- Soft lining behind the thigh in the cuff of a walking exoskeleton, worn over trousers for hours.
- It is sewn to a cloth band that is cut to suit it. In use the band lies in a half circle of 70 mm inside radius, with a straight run of 22 mm at each end toward the front of the thigh.
- Datum: a level line round the band. A 38 mm strap pulls on the band at each end, with its middle 14 mm above that line.
- The cuff presses on the thigh with up to 100 N.
- It must bend with thighs of 380 to 640 mm girth.
- Sweat and rain. 60,000 a year.

A thigh pad has to follow many girths, so it is cut flat and left to bend, not moulded to one curve. It is mesh-faced EVA foam, 5 mm thick, cut on a steel-rule die, which is cheap to make and to change.

Over the half circle the foam's inside radius is 65 mm. With the two straight runs its middle layer is 256 mm long, which is the length to cut.

The pad is 93 mm high at the back of the thigh. Over the 130 mm that face the load, 100 N comes to about 8 kPa. Toward the ends it narrows to 64 mm, still well over the strap's 38 mm. The top edge drops only to 34 mm above the datum, since the strap reaches up to 33 mm. Top and bottom edges run in smooth curves.

The part in build123d (millimetres):

```python
"""Cuff foam."""

import math
from build123d import *

def cos(degrees):
    return math.cos(math.radians(degrees))


REAR_PAD_R = 65
REAR_PAD_FLAT = 22
CUFF_FOAM_T = 5
REAR_PAD_ROWS = [(0, -30, 34), (5, -37, 39), (12, -40.5, 41), (45, -46, 45), (90, -46, 47)]  # from its end: way round, bottom, top


def row_at(rows, t):
    """The row at t, on smooth curves that pass through the given rows and never overshoot them."""
    rates = [[(v - u) / (b[0] - a[0]) for u, v in zip(a, b)] for a, b in zip(rows, rows[1:])]
    slopes = [rates[0], *([2 * p * q / (p + q) if p * q > 0 else 0 for p, q in zip(a, b)] for a, b in zip(rates, rates[1:])), rates[-1]]
    k = sum(row[0] <= t for row in rows[1:-1])
    h = rows[k + 1][0] - rows[k][0]
    f = (t - rows[k][0]) / h
    return [(1 + 2 * f) * (1 - f) ** 2 * a + f * (1 - f) ** 2 * h * p + f * f * (3 - 2 * f) * b + f * f * (f - 1) * h * q for a, b, p, q in zip(rows[k], rows[k + 1], slopes[k], slopes[k + 1])]


def stations(first, last, count, crowd=0):
    """Even steps; crowd draws them toward both ends, where an outline turns fast."""
    return [first + (last - first) * ((1 - crowd) * k / count + crowd * (1 - cos(180 * k / count)) / 2) for k in range(count + 1)]


def course_length(course):
    return sum(abs(math.radians(leg[0])) * leg[1] if isinstance(leg, tuple) else leg for leg in course)


def course_at(course, way):
    place = Location()
    for leg in course:
        run = min(way, course_length([leg]))
        if isinstance(leg, tuple):
            centre = Pos(0, math.copysign(leg[1], leg[0]))
            place = place * centre * Rot(0, 0, leg[0] * run / course_length([leg])) * centre.inverse()
        else:
            place = place * Pos(run, 0)
        way -= run
    return place


def band_rows(course, rows, inset=0, step=1.5):
    """(way, bottom, top) along a course, with the rows stretched to its length."""
    length = course_length(course)
    ways = stations(inset, length - inset, round(max(length, 100) / step))
    edges = [row_at(rows, (way - inset) / (length - 2 * inset) * rows[-1][0]) for way in ways]
    return [(way, bottom + inset, top - inset) for way, (_, bottom, top) in zip(ways, edges)]


def band(course, rows, t, inset=0):
    """A pad or panel with a shaped outline, skinned between its four long edges."""
    edges = band_rows(course, rows, inset)
    sections = [[(course_at(course, way) * Pos(0, y, z)).position for y, z in ((-t / 2, bottom), (t / 2, bottom), (t / 2, top), (-t / 2, top))] for way, bottom, top in edges]
    rails = [Edge.make_spline(list(points), parameters=[row[0] for row in edges]) for points in zip(*sections)]
    skin = [Face.make_surface_from_curves(rails[k - 1], rails[k]) for k in range(4)] + [Face(Wire.make_polygon(sections[k])) for k in (0, -1)]
    with BuildPart() as part:
        add(Solid(Shell(skin)))
    return part.part


def cuff_course(height):
    """The rear pad, so far over its inner face."""
    return [REAR_PAD_FLAT, (180, REAR_PAD_R + height), REAR_PAD_FLAT]


def both_ends(rows, length):
    return rows + [(length - way, bottom, top) for way, bottom, top in reversed(rows)]


REAR_PAD_OUTLINE = both_ends(REAR_PAD_ROWS, course_length(cuff_course(CUFF_FOAM_T / 2)))
CUFF_FOAM = (cuff_course(CUFF_FOAM_T / 2), REAR_PAD_OUTLINE, CUFF_FOAM_T)

result = band(*CUFF_FOAM)
```
